Ten glass tubes, 44 across, ride on a 210 mm circle in a digestion carousel and need guiding halfway up, by a disc that turns in a 268 mm opening. It sits on an 80 mm flange with a 23.9 pilot and M4 screws on radius 31 at 18, 162 and 270°, and from it hangs, on three 10 mm pillars tapped M4, the plate that bears the tubes: 4 kg in all, on radius 70 at 90, 198 and 342° (0° is a tube's axis). Acid splashes it, hands lean on its edge with 50 N, nothing may stand above its top, and 120 are built a year.

Laser-cut 5 mm aluminium plate keeps the disc's own mass near 0.5 kg; a PTFE coat keeps the acid off it. At 265 mm it runs 1.5 clear of the opening. Edges left sharp by the laser can cut the hands that lean on them, and a coat is thin there. So rim and tube holes are broken by 0.3 mm, above and below, before the disc is coated.

The tube holes are 45, half a millimetre clear all round, since the plate below bears the weight. That leaves 20 mm between holes but only 5 outside them. This rim is the weak place: 50 N in the middle of a 45 mm span, fixed at both ends, gives 50 × 45 / 8 = 281 N mm on a 5 × 5 section with broken corners, or 13.8 MPa, which is harmless.

The 24 mm centre is reamed to run true on the pilot. All six M4 holes are countersunk from above, so the top stays flush. Both sets of three are unevenly spaced, so the disc goes on one way only.

The part in CadQuery (millimetres):

```python
"""Carousel disc."""

import math
import cadquery as cq

EDGE_BREAK = 0.3  # on cut edges that a hand meets
CLEAR = {3: 3.4, 4: 4.5, 5: 5.5, 6: 6.6}
SINK = {3: 6.7, 4: 9, 5: 11.2}  # countersinks for ISO 10642
TUBES, RING_R = 10, 105
TUBE_D = 44
DISC_D = 265
DISC_T = 5
HANGER_R = 70
HUB_RECESS = 24
HUB_HOLES = 31


def polar(r, angles):
    return [(r * math.cos(math.radians(a)), r * math.sin(math.radians(a))) for a in angles]


TUBE_PLACES = polar(RING_R, range(0, 360, 360 // TUBES))
HANGERS = polar(HANGER_R, (90, 198, 342))  # both sets are uneven, so that hub, disc and rest go together in one way only
HUB_SCREWS = polar(HUB_HOLES, (18, 162, 270))

disc = (
    cq.Workplane("XY")
    .circle(DISC_D / 2)
    .extrude(DISC_T)
    .faces(">Z")
    .workplane()
    .pushPoints(TUBE_PLACES)
    .hole(TUBE_D + 1)
)
disc = disc.edges("%CIRCLE").chamfer(EDGE_BREAK)  # rim and tube holes; the holes in the lines below keep their edges
disc = disc.faces(">Z").workplane(origin=(0, 0, DISC_T)).hole(HUB_RECESS)  # reamed
disc = (
    disc.faces(">Z")
    .workplane(origin=(0, 0, DISC_T))
    .pushPoints(HANGERS + HUB_SCREWS)
    .cskHole(CLEAR[4], SINK[4], 90)
)

result = disc
```
